The hollow rod of a crane's extension cylinder carries two oil lines to the next cylinder. Design the inner line, which keeps them apart.

- The rod's bore is 25 mm. In the rod's head it narrows to 15 mm, and both lines should have equal area there.
- Front end: fixed and sealed in a 12.1 mm bore in the head, ending at the floor of a port.
- Rear end: enters a 12.1 mm seat in the piston, 40 mm deep, with an O-ring groove 8 to 11 mm from its mouth. It must be free to slide.
- From the port's floor to the seat's mouth: 2,140 mm.
- Up to 250 bar, inside or outside.
- Four a crane, 1,600 a year.

Equal areas settle the bore. With 12 mm outside in a 15 mm passage, 15² − 12² = 81 = 9², so the tube is 12 × 1.5 mm, a common hydraulic size. At 250 bar its wall bears 89 MPa from inside and 114 MPa from outside. S235 is strong enough, and it brazes well into the head.

The length is 2,168 mm. That puts 28 mm into the piston's seat: well past the O-ring, and 12 mm short of the floor, so differences in length never load the brazed joint. The rod's bore stands 6.5 mm away all round and limits any bowing.

The tube is straightened and cut to length. Both ends have a 0.8 mm chamfer outside. It keeps the O-ring from being cut, and either end can go in first.

The model, in CadQuery:

```python
"""Feed tube."""

import cadquery as cq

EXT_RAM_STROKE = 2000
EXT_RAM_PISTON = 50
EXT_RAM_STUD_L = 32
EXT_RAM_OUT = 6
COLLAR_L = 90
GLAND_T = 12
PORT_L = 20
PIPE_WALL = 1.5
YOKE_STEP = 98
YOKE_T = 30
COLLAR_SHOULDER = 42
ROD_NUT_T = 18
FEED_D = 12
FEED_CHAMFER = 0.8
FEED_REACH = 28

ROD_LENGTH = EXT_RAM_STROKE + COLLAR_L + GLAND_T + EXT_RAM_OUT
HEAD_SHOULDER = COLLAR_SHOULDER + YOKE_STEP - COLLAR_L - GLAND_T - EXT_RAM_OUT
HEAD_L = HEAD_SHOULDER + YOKE_T + ROD_NUT_T + 4
FEED_AT = EXT_RAM_PISTON + EXT_RAM_STUD_L - FEED_REACH
FEED_L = EXT_RAM_PISTON + ROD_LENGTH + HEAD_L - PORT_L - FEED_AT

bore = FEED_D - 2 * PIPE_WALL

result = (
    cq.Workplane("XY")
    .circle(FEED_D / 2)
    .circle(bore / 2)
    .extrude(FEED_L)
    .edges("%CIRCLE")
    .edges(cq.selectors.RadiusNthSelector(-1))
    .chamfer(FEED_CHAMFER)
)
```
